Rain that runs under a carrier's middle deck panel must not reach the batteries through the window in the frame below, which measures 770 mm lengthwise and 942 mm across. A barrier round the window, made as a left and a right part, stands on the steel frame beneath the panel and is welded to it: the panel's sheet is 25 mm above the frame, its skirts' inner faces are 397 mm from the window's centre lengthwise and 544 mm across, and ribs under it reach 520 mm across. The panel is lifted off for service and nothing loads the barrier; 200 parts a year.

An upstand 20 mm high stops water that creeps along the frame, and leaves 5 mm under the panel's sheet, so the panel never rests on it.

Each part is a U of 3 mm mild steel strip on edge, laser-cut and bent twice by 90 degrees. Its outside lies 390 mm from the centre lengthwise and 532 mm across. That is 5 mm outside the window's ends, 7 mm inside the end skirts and 12 mm inside the side skirts. The ribs end 9 mm short of its inner face, so the panel drops on without catching.

The legs stop at the centre line, where two equal parts butt together into a closed ring. Both butts are welded shut, and a 3 mm fillet weld runs unbroken round the ring's outer foot, so that no water creeps through or under it; the weld leaves 4 mm to the end skirts. A ring in one piece would need four bends and would close round the brake's tool. The inner bend radius is 3 mm.

CAD program (FreeCAD, mm):

```python
"""Middle coaming."""

import FreeCAD as App
import Part
from FreeCAD import Vector

COAMING, COAMING_T, COAMING_Y, COAMING_X = 20, 3, 532, (390, 460, 1058, 1122)  # upstands round the windows, under the panels, keep the rain out


def rounded_block(x, y, r):
    """A block from -x to x and from 0 to y, half its height to each side, with its two upright edges at y rounded."""
    block = Part.makeBox(2 * x, y, COAMING, Vector(-x, 0, -COAMING / 2))
    corners = [e for e in block.Edges
               if abs(e.CenterOfMass.y - y) < 0.001 and abs(e.CenterOfMass.z) < 0.001]
    return block.makeFillet(r, corners)


def make_middle_coaming():
    """Half of an upstand: a strip on edge, bent with an inner radius of its thickness."""
    outside = rounded_block(COAMING_X[0], COAMING_Y, 2 * COAMING_T)
    inside = rounded_block(COAMING_X[0] - COAMING_T, COAMING_Y - COAMING_T, COAMING_T)
    return outside.cut(inside)


result = make_middle_coaming()
Part.show(result)
```
